We need a towing point on the back of a 350 kg tracked robot, for when it dies on a job and has to be winched out. It goes on the hull's upright rear wall, which is 5 mm 5052 aluminium sheet, on the centreline and 322 mm above the floor. The wall runs from 273 to 378 mm above the floor. A deck overhangs it at 378 mm and reaches 117 mm behind the wall.

The worst pull is 4 kN straight back, when the loaded robot is hauled up a 35 degree stair with its spring-applied brakes locked: 350 × 9.81 × sin 35° = 2 kN for the slope, and at least as much again to drag the tracks, whose grip can hold it on that stair. Crews use hooks and shackles with pins up to 20 mm. The space behind the wall holds electrical gear and must stay watertight. It lives in mud and rain. 30 a year.

The wall must stay watertight, so the eye is welded on with no holes through the sheet. That asks for an aluminium that welds to 5052; I use 10 mm 6061-T6 plate, laser cut, with the hole drilled.

The eye lies flat, so a straight pull runs in its own plane. Its foot is 110 mm long and spreads the 4 kN along a pad on the thin wall. From there it tapers to 80 mm at the outer edge, with 15 mm corner radii so that ropes don't catch.

With the pad it stands out 58 mm, well under the deck's overhang, and leaves 46 mm above it for a shackle. The 22 mm hole passes a 20 mm pin and sits 24 mm from the pad. That leaves 13 mm of metal behind the pin: 4,000 / (2 × 13 × 10) = 15 MPa in shear, low even if the weld softens the plate.

The wall is too weak for the eye alone: it spans 105 mm from its lower bend to the deck, and a strip as wide as the foot, even with both edges held rigid, bends to 4,000 × 105 / 8 / (110 × 5² / 6) = 115 MPa, where 5052 softened by welding yields at about 65. So a pad of the same 10 mm plate, 200 mm wide and 80 mm high, is centred behind the eye and welded to the wall all round, and the eye is welded to that: the pad bends to 4,000 × 80 / 4 / (110 × 10² / 6) = 44 MPa. Its upper and lower edges then pass 2 kN each into the wall, at most 14 mm from where the deck or the bend holds it, and the wall bends to 2,000 × 14 / (200 × 5² / 6) = 34 MPa, about half its yield. Pad and eye are welded on before the deck, which leaves only 11 mm above the pad for a torch.

The model, in FreeCAD, has the eye and its pad as one welded piece, with the wall at x = 0:

```python
"""Tow eye."""

import FreeCAD as App
import Part
from FreeCAD import Vector

TOW_EYE = [(10, -55), (58, -40), (58, 40), (10, 55)]  # from the pad's face outward
TOW_EYE_R = 15  # the eye's outer corners
TOW_PAD = [(-100, -35), (100, -35), (100, 45), (-100, 45)]  # across and up; it spreads the pull over the thin wall
TOW_T = 10
TOW_HOLE = 22


def outline(points):
    """A face from a closed polygon through points."""
    return Part.Face(Part.makePolygon(points + points[:1]))


eye = outline([Vector(x, y, 0) for x, y in TOW_EYE]).extrude(Vector(0, 0, TOW_T))
corners = [
    e for e in eye.Edges
    if abs(e.CenterOfMass.x - TOW_EYE[1][0]) < 1e-4 and abs(e.CenterOfMass.z - TOW_T / 2) < 1e-4
]
eye = eye.makeFillet(TOW_EYE_R, corners)

pad = outline([Vector(0, y, z) for y, z in TOW_PAD]).extrude(Vector(TOW_T, 0, 0))
eye = eye.fuse(pad).removeSplitter()

hole_x = (TOW_EYE[0][0] + TOW_EYE[1][0]) / 2
eye = eye.cut(Part.makeCylinder(TOW_HOLE / 2, TOW_T + 2, Vector(hole_x, 0, -1)))

result = eye
Part.show(result)
```
